Please design the lid of a slide-in drone battery. It closes the pack for good, and it also locks the pack in the craft and lets go under a thumb.

Datum: x from the centreline, y toward the tail, z up. The tray below spans x ±14 and y -9.2 to 47. It has 1.1 mm walls, a rim at z 24.5 and a 0.35 mm chamfer inside the rim. Its nose wall is open for the contacts within about x ±8, from z 15.7 up through the rim. The cell's top is at z 22.2. A charging board with its rear face at y -7.1 carries an upward micro-USB socket at x 0 and a lamp at (6.6, -6.3).

The pack goes in nose first, toward -y, under a ceiling at z 25.85. That ceiling ends at y 32.5 within x ±9.5, and at 35.5 outside. The craft's catch is a square bar 18.6 mm wide, with its front face at y 35.7 and its underside at z 25.85. The tail wall ends near y 37. Contact springs push the pack out with a few newtons. It is used at every flight; 200,000 a year.

Lid and latch are one ABS moulding, 1.1 mm thick. A slot frees a tongue 18 mm wide and 14.2 mm long. Its hook has a sloping front and a square back at y 35.65, and stands 0.9 mm above the lid, so it holds the catch over 0.65 mm. Bending that far at 9.65 mm from the root strains the plastic by 1.5 x 1.1 x 0.65 / 9.65², about 1.2 percent. A cross rib stiffens the lid at the tongue's root.

The thumb pad lies outside the tail wall and is 1.6 mm high. The thumb lands on the lid before the tongue can reach the cell, 2.3 mm below. By then the pad has gone down 1.6 mm at some 13.4 mm from the root. That is the tongue's worst bend, and strains it by 1.5 x 1.1 x 1.6 / 13.4², about 1.5 percent. ABS yields at little more than 2 percent, and this comes at every flight, so the latch has to be cycled on moulded samples.

An ultrasonic weld closes the pack, and its melted bead fills the chamfer in the tray's rim. The lid is moulded with a pointed ridge for that melt, 0.45 mm wide and 0.3 mm high, along the middle of the rim's 0.75 mm flat. A lid moulded in its welded shape, with the bead in the ridge's place, would have no point to melt and would not weld. The ridge's section of some 0.07 mm² is enough for the chamfer's 0.06 mm². Two ribs inside the walls first locate the lid sideways. Lengthwise they end 0.9 mm short of the tray's rear wall, so the welding nest must hold lid and tray in line to 0.2 mm, or the hook misses its place at the catch. Openings of 8.8 x 3.8 mm and 2.2 mm serve the USB plug and the lamp. The nose is bevelled to find its way under the ceiling.

The part in build123d (millimetres):

```python
"""Battery lid, as moulded: the ultrasonic weld melts the ridge under its edge, and the melt fills the chamfer in the tray's rim."""

import math
from build123d import *

WALL = 1.1
DRAFT = 1
SHUT_OFF = 3.5  # lean of the steps and notches in a rim, where the mould's halves shut on each other
BOARD_T = 0.8
PACK_X, PACK_Y, PACK_Z = 14, (-9.2, 47), (14.1, 25.6)
PACK_NOSE = (1, 0.6)
WELD_RIDGE, WELD_TRAP = (0.45, 0.3), 0.35  # the lid's energy director: width and height; the chamfer inside the tray's rim, which takes its melt
CHARGE_PLAY = 0.2
CHARGE_LAMP, CHARGE_LAMP_D, WINDOW_SILL = (6.6, -2.95), 2.2, 1.6
LATCH_W, LATCH_ROOT, LATCH_HOOK, LATCH_END, LATCH_CATCH = 18, 26, 35.65, 40.2, 0.9
LATCH_RIB = (2.2, 1.4)
CUT = Mode.SUBTRACT


def lean(height, draft=DRAFT):
    return height * math.tan(math.radians(draft))


def both(*shapes, about=Plane.YZ):
    return [s for shape in shapes for s in (shape, shape.mirror(about))]


def plan(points, inset=0, r=0):
    with BuildSketch() as sketch:
        turn = sum(a[0] * b[1] - a[1] * b[0] for a, b in zip(points, [*points[1:], points[0]]))
        Polygon(*(points if turn > 0 else points[::-1]), align=None)
        if inset:
            offset(amount=-inset, kind=Kind.INTERSECTION)
        if r:
            fillet(sketch.vertices(), r)
    return sketch.face()


def oblong(x0, x1, y0, y1, inset=0, r=0):
    return plan([(x0 + inset, y0 + inset), (x1 - inset, y0 + inset), (x1 - inset, y1 - inset), (x0 + inset, y1 - inset)], r=r)


def tapered(face, z0, z1, draft=DRAFT):
    """The face at height z0, leaning in on its way to z1."""
    solid = Solid.extrude(Pos(0, 0, z0) * face, (0, 0, z1 - z0))
    walls = [f for f in solid.faces() if abs(f.normal_at().Z) < 0.5]
    return solid.draft(walls, Plane((0, 0, z0), z_dir=(0, 0, z1 - z0)), draft) if draft else solid


def rib(x0, x1, y0, y1, z0, z1, draft=0.6):
    return tapered(oblong(x0, x1, y0, y1), z0, z1, draft)


def peg(x, y, z0, z1, d, draft=0.6):
    """A round boss or core pin: diameter d at z0, narrowing toward z1."""
    at, h = Plane((x, y, z0), x_dir=(1, 0, 0), z_dir=(0, 0, z1 - z0)), abs(z1 - z0)
    return Solid.make_cone(d / 2, d / 2 - lean(h, draft), h, at) if draft else Solid.make_cylinder(d / 2, h, at)


def along_x(points, x0=-60, x1=60):
    """An outline in y and z, drawn along x."""
    return Solid.extrude(Plane.YZ.offset(x0) * plan(points), (x1 - x0, 0, 0))


def over(point, normal, shift=0):
    """All that lies beyond a plane."""
    return Plane(point, z_dir=normal).offset(shift) * Solid.make_box(300, 300, 100, Plane((-150, -150, 0)))


def contact_window():
    """The opening in the tray's nose wall, which bares the terminals; the weld is interrupted there."""
    return rib(-8, 8, PACK_Y[0] - 1, PACK_Y[0] + 2, PACK_Z[1], PACK_Z[0] + WINDOW_SILL, SHUT_OFF)


def seam(*rings):
    """A slice of the pack under its lid, through rings that lie so far inside its skin and so deep."""
    return Solid.make_loft([Pos(0, 0, PACK_Z[1] - WALL - deep) * oblong(-PACK_X, PACK_X, *PACK_Y, inset, 1.5 - inset).outer_wire() for inset, deep in rings], ruled=True)


def lid_windows():
    """The cut round the latch's tongue, the way to the charging socket, and the hole over the charge lamp."""
    w, y, z0, z1 = LATCH_W / 2, PACK_Y[0] + WALL + CHARGE_PLAY + BOARD_T, PACK_Z[1] - 3, PACK_Z[1] + 3
    gap = [(w, LATCH_ROOT), (w + 1, LATCH_ROOT), (w + 1, LATCH_END + 1), (-w - 1, LATCH_END + 1), (-w - 1, LATCH_ROOT), (-w, LATCH_ROOT), (-w, LATCH_END), (w, LATCH_END)]
    return [tapered(plan(gap, r=0.45), z0, z1, 0), tapered(oblong(-4.4, 4.4, y - 0.5, y + 3.3, r=0.8), z0, z1, 0),  # micro USB B
            peg(CHARGE_LAMP[0], y + 0.8, z0, z1, CHARGE_LAMP_D, 0)]


(wide, high), middle = WELD_RIDGE, (WALL - WELD_TRAP) / 2  # the middle of the rim's flat
ridge = seam((middle - wide / 2, 0), (middle - 0.02, high)) - seam((middle + wide / 2, 0), (middle + 0.02, high))

z, top, w, x = PACK_Z[1] - WALL, PACK_Z[1], LATCH_W / 2 - 0.5, PACK_X - WALL - 0.05
with BuildPart() as lid:
    add(tapered(oblong(-PACK_X, PACK_X, *PACK_Y, r=1.5), z, top))
    add(over((0, PACK_Y[0] + 2 * PACK_NOSE[1], top), (0, -1, 2)), mode=CUT)
    add(both(rib(x - WALL, x, PACK_Y[0] + 5, PACK_Y[1] - 2, z + 0.2, z - 0.9)))
    add(rib(0.1 - x, x - 0.1, LATCH_ROOT - LATCH_RIB[0] - 0.05, LATCH_ROOT - 0.05, z + 0.2, z - LATCH_RIB[1]))
    add(ridge - contact_window())
    add(lid_windows(), mode=CUT)
    add(along_x([(LATCH_HOOK - 2.4, top - 0.2), (LATCH_HOOK, top - 0.2), (LATCH_HOOK, top + LATCH_CATCH), (LATCH_HOOK - 0.4, top + LATCH_CATCH)], -w, w))
    add(along_x([(LATCH_END - 2, top - 0.2), (LATCH_END, top - 0.2), (LATCH_END - 0.1, top + 1.6), (LATCH_END - 1.4, top + 1.6)], -w, w))  # thumb pad

result = lid.part
```
